A clear acrylic tube, 96 mm outside and 3 mm thick, guides a tall stack of paper cups. It is split lengthwise: a rear shell of 210 degrees stays put, and a front cover of 148 degrees comes off by hand each time cups are loaded. We need a holder for both, used at two heights.

Seen from above, with the tube's axis as datum and y to the back: a 1.5 mm steel wall has its front face at y 65, with 4.6 mm holes at x ±30 that can be reached from behind. The freezer's side is at x 70. The cover is pushed on and pulled off from the front. The stack's weight rests elsewhere, so the holder only guides and grips. It works indoors, at room temperature, several times a week. Make 400 a year.

The cover must snap on and off for years, so the holder needs springy arms. I cut it from 12 mm acetal, which bends well and slides on acrylic. A laser gives the whole outline; only the screw holes are drilled, from the rear edge.

The arms are 5 mm thick and follow the tube for 224 degrees. That holds the rear shell and laps each edge of the cover by 6 degrees, about 5 mm. To let the cover in, each tip gives way by 1.8 mm. Over some 53 mm of free arm the strain is 1.5 x 5 x 1.8 / 53² = 0.5 percent, which acetal takes again and again.

A solid block, 76 mm wide, fills the space back to the wall. Two 3.3 mm pilots, 16.5 mm deep, take tapping screws from behind it. At 53 mm from the axis the arms stay clear of the freezer.

The model, in build123d:

```python
"""Tube clip."""

from build123d import *

X, Y, Z = Vector(1, 0, 0), Vector(0, 1, 0), Vector(0, 0, 1)
DOWN = (Align.CENTER, Align.CENTER, Align.MAX)
CUT = Mode.SUBTRACT
PILOT = {2.9: 2.3, 4.2: 3.3}  # for tapping screws


def at(point, way=Z, x_dir=None):
    """A place whose z points along way."""
    return Plane(origin=point, x_dir=x_dir or (Y if abs(way.X) > 0.9 else X), z_dir=way).location


def seats(way, xs, ys, zs):
    """A grid of screw seats; the heads look along way."""
    xs, ys, zs = (v if isinstance(v, (list, tuple)) else [v] for v in (xs, ys, zs))
    return [at((x, y, z), way) for x in xs for y in ys for z in zs]


def pm(half, middle=0):
    return (middle - half, middle + half)


def sunk(places, depth):
    return [place * Pos(0, 0, -depth) for place in places]


SKIN = 1.5
AXIS_Y = 110
WALL_Y = 175
CUP_TUBE_D = 96
TUBE_CLIP_T = 12
TUBE_CLIP_SCREWS = seats(Y, pm(30), WALL_Y - AXIS_Y + SKIN, 0)


def holes(places, d, depth=20):
    """Holes down from screw seats."""
    with Locations(*places):
        Cylinder(d / 2, depth, align=DOWN, mode=CUT)


def blind(places, d, depth):
    """Drilled holes that end in the drill's point."""
    holes(places, d, depth)
    with Locations(*sunk(places, depth)):
        Cone(0, d / 2, 0.3 * d, align=DOWN, mode=CUT)


back = WALL_Y - AXIS_Y
with BuildPart() as clip:
    with BuildSketch():
        SlotArc(CenterArc((0, 0), CUP_TUBE_D / 2 + 2.5, -22, 224, mode=Mode.PRIVATE), 5)
        with Locations((0, back - 17)):
            Rectangle(76, 34)
        Circle(CUP_TUBE_D / 2, mode=CUT)
    extrude(amount=TUBE_CLIP_T / 2, both=True)
    blind(TUBE_CLIP_SCREWS, PILOT[4.2], 18)

result = clip.part
```
